At the tail of a hollow boom, 44 mm wide and 40 mm high, the supply hoses of a flame-cutting machine must pass their gas to two stainless tubes of 6 mm diameter. From the middle of the end face, the tubes lie at y -2 (propane, 1 bar) and y 9 (oxygen, 7 bar), each in a 6.6 mm hole, and stand out 6.5 mm with tapered ends; they must be free to move a little lengthwise. The propane connection has an M12 x 1 stub and the oxygen one M10 x 1, each 5 mm long and sealed by a flat copper ring. A round M16 x 1 socket must also feed two 3 mm leads into the cable way, open from y -7 to 13 and z 5.5 to 15. The end face has M4 threads at y ±17, z ±11. 200 a year.

Two gases and a cable enter through one small face, so the main task is keeping their passages apart. I use a brass block with the boom's own outline, 26 mm thick. Brass suits both gases and machines cleanly.

Propane comes in from below and oxygen from the side at +y, so each hose has its own spanner room. From each port a 4 mm passage runs in to meet its tube's bore. The electrical socket screws into the outer face at y 3, z 10, above both, and a 9 mm hole leads the cables on.

Each tube enters a socket 7 mm deep, which leaves it 0.5 mm of float. An O-ring, 6 x 1.5 mm, sits in an 8.4 mm seat, squeezed by a fifth, and the boom's end face holds it in. The seat is therefore a plain counterbore.

Four M4 screws lie with their heads sunk. The block is milled in four clampings, tumbled and nickel plated. Oil and grease can catch fire in oxygen at 7 bar, so the plated block is then washed free of chips and grease, dried, and kept capped until assembly. The O-rings are of FKM and get only grease approved for oxygen.

CAD program (FreeCAD, mm):

```python
"""Inlet block. Closes the boom's tail, whose end face lies on x = 0; the block reaches out to x = -26. Fuel comes in from below, oxygen from the side at +y."""

import FreeCAD as App
import Part
from FreeCAD import Vector

CLEAR = {3: 3.4, 4: 4.5, 5: 5.5, 6: 6.6, 8: 9}
LEAD_IN = 0.5
BOOM_W = 44
BOOM_H = 40
CABLE_Y, CABLE_Z, SOLID_Y = 3, 10, 17
DUCT_YS = (-2, 9)
BOOM_END_SCREWS = (2 * SOLID_Y, 22)
SOCKET_THREAD = 16
PORT = 10
WIDE_PORT = 12
PORT_DEPTH = 6.5
PORT_FLOOR = 8.5
TUBE_SOCKET = (6.1, 7)
RING_SEAT = (8.4, 2.4)
GAS_T = 26
GAS_HEADS = (7.5, 4.5)
MAIN_PASSAGE = 4
CABLE_HOLE = 9
DOWN = Vector(0, 0, -1)
LEFT = Vector(-1, 0, 0)
RIGHT = Vector(1, 0, 0)
BACK = Vector(0, 1, 0)
BOTH = (-1, 1)


def corners(w, h):
    return [(sx * w / 2, sy * h / 2) for sx in BOTH for sy in BOTH]


def bore(point, normal, d, depth):
    return Part.makeCylinder(d / 2, depth, point - normal * depth, normal)


def sink(point, normal, d, mouth):
    """A 90 degree countersink or lead-in on a hole of d."""
    depth = (mouth - d) / 2
    return Part.makeCone(d / 2, mouth / 2, depth, point - normal * depth, normal)


def seat(point, normal, d, depth):
    return [bore(point, normal, d, depth), sink(point, normal, d, d + 2 * LEAD_IN)]


def port(point, normal, m, floor=PORT_FLOOR, depth=PORT_DEPTH):
    """A port of 1 mm pitch, with a flat floor."""
    return [bore(point, normal, m, depth), bore(point, normal, m - 1, floor)]


TAIL_SCREWS = corners(*BOOM_END_SCREWS)


def end_block(x, screws, depth):
    """Screw holes from the outer face at x, and a socket for each tube, with the seat of an O-ring that the boom's end holds in."""
    outward = RIGHT if x > 0 else LEFT
    inward = outward * -1
    tools = []
    for y, z in screws:
        p = Vector(x, y, z)
        tools.append(bore(p, outward, CLEAR[4], GAS_T))
        tools.append(bore(p, outward, *GAS_HEADS))
    for y in DUCT_YS:
        p = Vector(0, y, 0)
        tools += seat(p, inward, *RING_SEAT)
        tools.append(bore(p, inward, *TUBE_SOCKET))
        tools.append(bore(p, inward, MAIN_PASSAGE, depth))
    return tools


x, (fuel_y, oxygen_y), past = -GAS_T / 2, DUCT_YS, MAIN_PASSAGE / 2 + 1

block = Part.makeBox(GAS_T, BOOM_W, BOOM_H, Vector(-GAS_T, -BOOM_W / 2, -BOOM_H / 2))
block = block.makeFillet(1.5, [e for e in block.Edges if abs(e.BoundBox.XLength - GAS_T) < 0.01])

tools = end_block(-GAS_T, TAIL_SCREWS, past - x)

fuel = Vector(x, fuel_y, -BOOM_H / 2)
tools += port(fuel, DOWN, WIDE_PORT)
tools.append(bore(fuel, DOWN, MAIN_PASSAGE, BOOM_H / 2))

oxygen = Vector(x, BOOM_W / 2, 0)
tools += port(oxygen, BACK, PORT)
tools.append(bore(oxygen, BACK, MAIN_PASSAGE, BOOM_W / 2 - oxygen_y))

cable = Vector(-GAS_T, CABLE_Y, CABLE_Z)
tools += port(cable, LEFT, SOCKET_THREAD, 11.5, 8.5)  # for the GX16 socket
tools.append(bore(cable, LEFT, CABLE_HOLE, GAS_T))

for tool in tools:
    block = block.cut(tool)

result = block.removeSplitter()
Part.show(result)
```
